A plate gripper closes two fingers on a microplate's short ends; this is the left one. Everything is measured from the middle of its miniature rail carriage's face, with the rail running across the gripper. The carriage has four M3 threads, 10 mm apart along the rail and 15 mm in height, and only 3.2 mm deep. A round nut of 10 mm diameter and 20 mm length, which must not turn, drives the finger from an axis 25 mm higher and 10.5 mm out from the face. The gripping face of a bonded rubber pad, 2 mm thick, has to stand 4.5 mm toward the plate, between 38 and 52 mm below the carriage's middle. The grip is 30 N, 70 N at the peak, and the stroke 30 mm; neighbouring labware is close, so the tip must be slim; 150 a year are needed.

The drive pushes 25 mm above the carriage and the plate pushes back 45 mm below it, so the finger is a lever, and any bending shows up as a loose grip. It is milled from one block of 6061, 21 mm deep.

The body is 20 mm wide, as long as the nut, which sits in a reamed 10 mm bore. An M3 set screw from the top keeps the nut from turning.

Below, the finger tapers to 5 mm at its tip to slip between labware. At the root of the taper it is 11.6 mm wide, and with 70 N at 23 mm the stress there is 70 × 23 × 6 / (21 × 11.6²) = 3.4 MPa. Were it only 6.5 mm wide all the way, as at the pad's middle, it would bend by 4 × 70 × 23³ / (69000 × 21 × 6.5³) = 0.009 mm. It stays stiff.

Four M3 × 20 screws hold it to the carriage. Their heads are sunk 3.7 mm, so that 2.7 mm of thread enter the carriage and none bottoms.

The part in CadQuery (millimetres):

```python
"""Left finger. The middle of the carriage's face is at (-72, 73.53, 418); x runs along the rail toward the plate, y out from the face, and z up."""

import cadquery as cq

CLEAR = {2.5: 2.9, 3: 3.4, 4: 4.5, 5: 5.5, 6: 6.6, 8: 9}  # ISO 273 medium
SINK = {3: 6.5, 4: 8, 5: 10, 6: 11}  # counterbores for cap screws

GUIDE_TOP = 10
ALONG_PITCH, ACROSS_PITCH = 10, 15
PLATE_10 = 9.53
LEAD_IN = 0.4  # on reamed and bored seats
HANGER_Y = 54
GRIP_RAIL_Z = 418
GRIP_AXIS = (84, 443)
FINGER_X = 72
FINGER_LOW = 366
OPENING_MOST = 135
HANGER_REAR = HANGER_Y + PLATE_10
FINGER_SEAT, PAD = HANGER_REAR + GUIDE_TOP, 2
THICK = 21
TOP = GRIP_AXIS[1] + 10

s = -1

inner = OPENING_MOST / 2 + PAD
outline = [
    (s * inner, FINGER_LOW),
    (s * (inner + 5), FINGER_LOW),
    (s * (FINGER_X + 10), 400),
    (s * (FINGER_X + 10), TOP),
    (s * (FINGER_X - 10), TOP),
    (s * (FINGER_X - 10), 404),
    (s * inner, 396),
]

part = (
    cq.Workplane("XZ", origin=(0, FINGER_SEAT, 0))
    .polyline(outline)
    .close()
    .extrude(-THICK)
    .edges(cq.selectors.NearestToPointSelector((s * inner, FINGER_SEAT + THICK / 2, 396)))
    .fillet(4)
)

# reamed bore along the grip axis
part = (
    part.copyWorkplane(cq.Workplane("ZY", origin=(s * (FINGER_X + 10), 0, 0)))
    .pushPoints([(GRIP_AXIS[1], GRIP_AXIS[0])])
    .cskHole(10, 10 + 2 * LEAD_IN, 90)
)

# tapped hole for the M3 grub screw, through into the bore
part = (
    part.copyWorkplane(cq.Workplane("XY", origin=(0, 0, TOP)))
    .pushPoints([(s * FINGER_X, GRIP_AXIS[0])])
    .hole(3, 5.4)
)

# M3 cap screws into the carriage
part = (
    part.copyWorkplane(cq.Workplane("ZX", origin=(s * FINGER_X, FINGER_SEAT + THICK, GRIP_RAIL_Z)))
    .rarray(ACROSS_PITCH, ALONG_PITCH, 2, 2)
    .cboreHole(CLEAR[3], SINK[3], 3.7)
)

result = part
```
